A battery tray of 3 mm sheet needs support from below between two side members. Their facing sides are 470 mm apart and 30 mm high, and the support must lie level with their tops and not hang below them. Each vehicle has three such supports, and two more of the same piece tie the basket's corner posts, which also stand 470 mm apart, so 600 are made a year. The worst placed one carries 750 N in a jolt, spread over its length. It is welded in at both ends and lives outdoors, close above muddy ground.

As a simply supported beam it sees 750 × 0.47 / 8 = 44 N·m. A 20 × 20 × 2 tube in S235 has about 0.56 cm³ at its weakest section, where the vent is, so the stress is a little under 80 MPa. Welded ends bring it down further. At 20 mm it stays 10 mm above the side members' undersides, so a stone wide enough to reach under them meets those first. One that passes between them can still strike the tube.

The tube is sawn square to 470 mm, so it fits between the side members without notching. Welding closes both ends. A 5 mm vent in the middle of the underside lets the hot air out, and any water later.

CAD program (CadQuery, mm):

```python
"""Basket bar."""

import cadquery as cq

POST = (40, 40, 3)
BAR = (20, 20, 2)
VENT_D = 5
RAIL_X = 255
BAR_L = 2 * RAIL_X - POST[0]


def rounded_bar(w, h, r, length):
    return cq.Workplane("YZ").rect(w, h).extrude(length).edges("|X").fillet(r)


def square_tube(w, h, wall, length):
    outer = rounded_bar(w, h, 2 * wall, length)
    inner = rounded_bar(w - 2 * wall, h - 2 * wall, wall, length)
    return outer.cut(inner)


section = BAR
length = BAR_L
vent = True

tube = square_tube(*section, length)
if vent:
    tube = tube.cut(
        cq.Workplane("XY")
        .center(length / 2, 0)
        .circle(VENT_D / 2)
        .extrude(-section[1])
    )

result = tube
```
